A toothed belt between two roller shafts of a transport robot is tightened by a smooth idler, 32 mm across and 18 mm wide with a 15 mm bore. The idler needs a post on a 4 mm steel beam. The belt's middle runs 40.5 mm from the beam's face, and its pull loads the idler with up to 200 N, straight up or down. The beam has one M6 nut, 2.5 mm to the side of the idler's nominal axis. A fitter must be able to shift the idler by about 2 mm up or down with hand tools and then lock it. An 18 mm washer goes under the screw's head. It is a damp place, and 150 posts are made a year.

With one nut in the beam, the post can be its own adjuster. I turn it from 303 bar and drill the screw hole 2.5 mm off centre. At the nominal setting the offset lies sideways, so a quarter turn either way raises or lowers the idler by 2.5 mm.

The foot is 20 mm across and 31.5 mm long, which puts the middle of the 18 mm idler seat at 40.5 mm. The seat is 14.98 mm for the 15 mm bore. Beside the 6.6 mm screw hole, 1.7 mm of wall remains at the thinnest point.

A 4 mm hole in the side takes a pin to turn the post against the belt, and the M6 screw then clamps it. The belt's 200 N at 40.5 mm tries to tip the foot over an edge at least 7.1 mm from the screw. That takes 1,140 N of clamping, which an M6 screw gives easily.

The model, in CadQuery:

```python
"""Short idler post."""

import cadquery as cq

CLEAR = {3: 3.4, 4: 4.5, 5: 5.5, 6: 6.6, 8: 9, 12: 13.5}  # clearance holes
SKIN = 1.5
WELL_HALF = 341
BEAM_X = WELL_HALF + SKIN
BEAM_T = 4
BEAM_OUT = BEAM_X + BEAM_T
PULLEY_X, PULLEY_L, PULLEY_FACE = 369, 28, 18  # the teeth's middle lies PULLEY_FACE from the hub's end
BELT_X = (PULLEY_X + PULLEY_FACE, PULLEY_X + 2 * PULLEY_L - PULLEY_FACE)  # inner and outer run
IDLER_W = 18
IDLER_BORE = 15
IDLER_OFF = 2.5

run = BELT_X[0]

shoulder = run - IDLER_W / 2 - BEAM_OUT
post = (
    cq.Workplane("XY")
    .circle(10)
    .extrude(shoulder)
    .faces("<Z or >Z")
    .edges()
    .chamfer(0.4)
    .faces(">Z")
    .workplane(origin=(0, 0, 0))
    .circle(IDLER_BORE / 2 - 0.01)
    .extrude(IDLER_W)
    .faces(">Z")
    .edges()
    .chamfer(0.4)
    .faces(">Z")
    .workplane(origin=(-IDLER_OFF, 0, 0))
    .hole(CLEAR[6])
)
post = post.cut(cq.Workplane("YZ", origin=(10, 0, 20)).circle(4 / 2).extrude(-7))

result = post
```
